This is the top surface of the drone's right outer wing panel. At 4 g the panel lifts 260 N; a wooden spar carries the bending, and this part holds the wing's shape and closes the box.

From the root's leading edge:
- The panel is 1,214 mm long and 349 mm deep at the root. The leading edge sweeps back 5°, the trailing edge forward 1.4°, and the last 170 mm round off to the tip.
- The top rises 32 mm above the chord plane at the root, in proportion to the chord further out.
- It is bonded to the lower skin, a leading edge strip, two spars, the ribs and three stringers. The frame is cut to its inner face.
- The aileron is 796 mm long and starts 32 mm out. Its hinge line is 48 mm ahead of the trailing edge.
- A 3 mm air tube comes out of the leading edge 464 mm from the root.

It flies from -30 to +40 °C in strong sun. 300 a year.

The frame is cut to this skin's inner face, so that face must be the accurate one. I vacuum-form the skin over a male tool, which touches exactly there; any scatter in the sheet's thickness ends up outside. At 300 a year one open tool is enough.

The sheet is 1 mm ASA, which stands sunlight, and it is painted. It is limp by itself, but stringers and ribs divide it into small fields, and the spar takes the bending.

A router trims the edges. The aileron's bay is 800 mm long, which leaves 2 mm at each end, and it reaches 50 mm in from the trailing edge, just past the hinge line. Its inside corners have a 2 mm radius, so that no crack starts there. The tip's rear corner is rounded by 15 mm. In the leading edge a notch 3.4 mm wide lets the air tube through. There are no other openings, because servo and screws are reached from below.

CAD program (build123d, mm):

```python
"""Right upper skin."""

import math
from collections import namedtuple
from build123d import *
from build123d.topology.shape_core import SkipClean

THRUST_HEIGHT = 220
PARTING = 0.08
SEAM = 0.4
RIGHT = -1
Foil = namedtuple("Foil", "nose lead tail trail span tip setback wall above below plus")
WING_CHORD = 350
INCIDENCE = 2
WING_WALL = 1
PANEL = Foil(-WING_WALL, 5, -WING_CHORD, 1.4, 1214, 170, 215, WING_WALL, 0.091, None, 0)
TIP_CORNER = 15
TRIM_R = 2  # inside corners of routed edges
JOINER_X = -145
LOCK_Y = 188
CONTROL_CHORD = 48
CONTROL_GAP = 1.8
END_GAP = 2
AILERON_FROM, AILERON_LENGTH = 32, 796
AILERON_ROD_Y, AILERON_SERVO_X = 246, 100
COVER_L = 78
COVER_W = 74
COVER_AT = (AILERON_SERVO_X + 10, AILERON_ROD_Y - 14)
PITOT_Y = 464
PITOT_D = 3


def tan(degrees):
    return math.tan(math.radians(degrees))


def spread(first, last, count):
    return [first + (last - first) * k / count for k in range(count + 1)]


def curve(points):
    return Edge.make_spline([Vector(p) for p in points], parameters=list(range(len(points))))


def closed(*runs):
    """A wire through runs of points: each run a smooth curve, with straight lines from one to the next."""
    edges = []
    for run, after in zip(runs, runs[1:] + runs[:1]):
        if len(run) > 1:
            edges.append(curve(run))
        if (Vector(run[-1]) - Vector(after[0])).length > 1e-6:
            edges.append(Edge.make_line(run[-1], after[0]))
    return Wire(edges)


def plan(foil, y):
    """Nose, tail and the share of full thickness at y."""
    out = max(y - foil.span + foil.tip, 0) / foil.tip
    nose = foil.nose - y * tan(foil.lead) - foil.setback * (1 - math.sqrt(1 - (0.96 * out) ** 2))
    return nose, foil.tail + y * tan(foil.trail), 1 - 0.99 * out ** 5


def foil_height(foil, s, y, side):
    """Distance of the skin's inside from the chord plane, a share s of the chord behind the nose. The wing's underside is flat."""
    nose, tail, full = plan(foil, y)
    s = min(max(s, 0), 1)
    blunt = math.sqrt(1 - max(1 - 5 * s, 0) ** 2)
    share = foil.above if side > 0 else foil.below
    if share is None:
        return (tan(INCIDENCE) * (nose - tail) * (1 - s) * full) * blunt + PARTING
    naca = 2.969 * math.sqrt(s) - 1.26 * s - 3.516 * s ** 2 + 2.843 * s ** 3 - 1.036 * s ** 4
    return (share * (nose - tail) + foil.plus) * naca * full + PARTING


def foil_points(foil, y, side, out=0.0):
    """One side of the section at y from nose to tail, so far outside the skin's inside."""
    def at(t, y):
        nose, tail, _ = plan(foil, y)
        return Vector(nose - t * t * (nose - tail), y, foil_height(foil, t * t, y, side))
    points = []
    for t in spread(0, 1, 20):
        normal = (at(t, y) - at(t, y - 0.01)).cross(at(min(t + 1e-4, 1), y) - at(max(t - 1e-4, 0), y)).normalized()
        way = Vector(normal.X if t < 1 else 0, 0, normal.Z if t > 0 else 0)
        p = at(t, y) + way * (out / way.dot(normal))
        points.append(Vector(p.X, y, side * p.Z))
    return points


def foil_stations(foil, root):
    """The spans of the straight part, and of the tip."""
    straight = foil.span - foil.tip
    return [root, straight], [straight + foil.tip * math.sin(math.radians(a)) / math.sin(math.radians(70)) for a in spread(0, 70, 12)]


def foil_section(foil, y, side, way=1):
    outer, inner = ([Vector(p.X, way * p.Y, p.Z) for p in foil_points(foil, y, side, out)] for out in (foil.wall, 0))
    return closed(outer, inner[::-1])


def foil_skin(foil, side, root=0, way=1):
    return [Solid.make_loft([foil_section(foil, y, side, way) for y in spans]) for spans in foil_stations(foil, root)]


AIR = Pos(0, 0, THRUST_HEIGHT)
HINGE_PLAN = Pos(plan(PANEL, AILERON_FROM)[1], AILERON_FROM, 0) * Rot(0, 0, -PANEL.trail)


def edge_trim(foil, first, corner=TIP_CORNER):
    """What is routed off along the trailing edge and the tip."""
    end = foil.span - 0.3
    tail = lambda y: (plan(foil, y)[1] + 0.3, y)
    with BuildSketch() as keep:
        Polygon(tail(first - 20), (foil.nose + 60, first - 20), (foil.nose + 60, end), tail(end), align=None)
        fillet(keep.vertices().group_by(Axis.Y)[-1].sort_by(Axis.X)[0], corner)
    with BuildSketch() as trim:
        with Locations((foil.tail - 30, first - 15)):
            Rectangle(plan(foil, end)[0] + 60 - foil.tail, foil.span - first + 35, align=Align.MIN)
        add(keep.sketch, mode=Mode.SUBTRACT)
    return trim.sketch


def panel_trim(side, upper):
    edge = edge_trim(PANEL, 0)
    with BuildSketch() as trim:
        add(edge)
        with Locations(HINGE_PLAN * Pos(-20, -END_GAP)):
            RectangleRounded(CONTROL_CHORD + CONTROL_GAP + 20.3, AILERON_LENGTH + 2 * END_GAP, TRIM_R, align=Align.MIN)
        if not upper:
            with Locations(HINGE_PLAN * Pos(CONTROL_CHORD + COVER_AT[0], COVER_AT[1])):
                RectangleRounded(COVER_L + 2 * SEAM, COVER_W + 2 * SEAM, 5)
            with Locations((JOINER_X, LOCK_Y)):
                Circle(4.5)
        elif side == RIGHT:
            with Locations((plan(PANEL, PITOT_Y)[0] + 2, PITOT_Y)):
                SlotCenterToCenter(4, PITOT_D + 0.4)
        if side == RIGHT:
            mirror(about=Plane.XZ, mode=Mode.REPLACE)
    return trim.sketch


def trimmed_skin(lofts, trim, borings=()):
    with SkipClean(), BuildPart() as skin:
        add(lofts, clean=False)
        extrude(trim.faces(), amount=200, both=True, clean=False, mode=Mode.SUBTRACT)
        for place, d, depth in borings:
            add(place * Solid.make_cylinder(d / 2, depth, Plane.XY.offset(-depth)), clean=False, mode=Mode.SUBTRACT)
    return skin.part


UP = Rot(0, 0, 0)


def at(x, y, z, way=UP):
    return AIR * Pos(x, y, z) * way


side = RIGHT
upper = True

result = trimmed_skin(foil_skin(PANEL, 1 if upper else -1, way=side), panel_trim(side, upper))
```
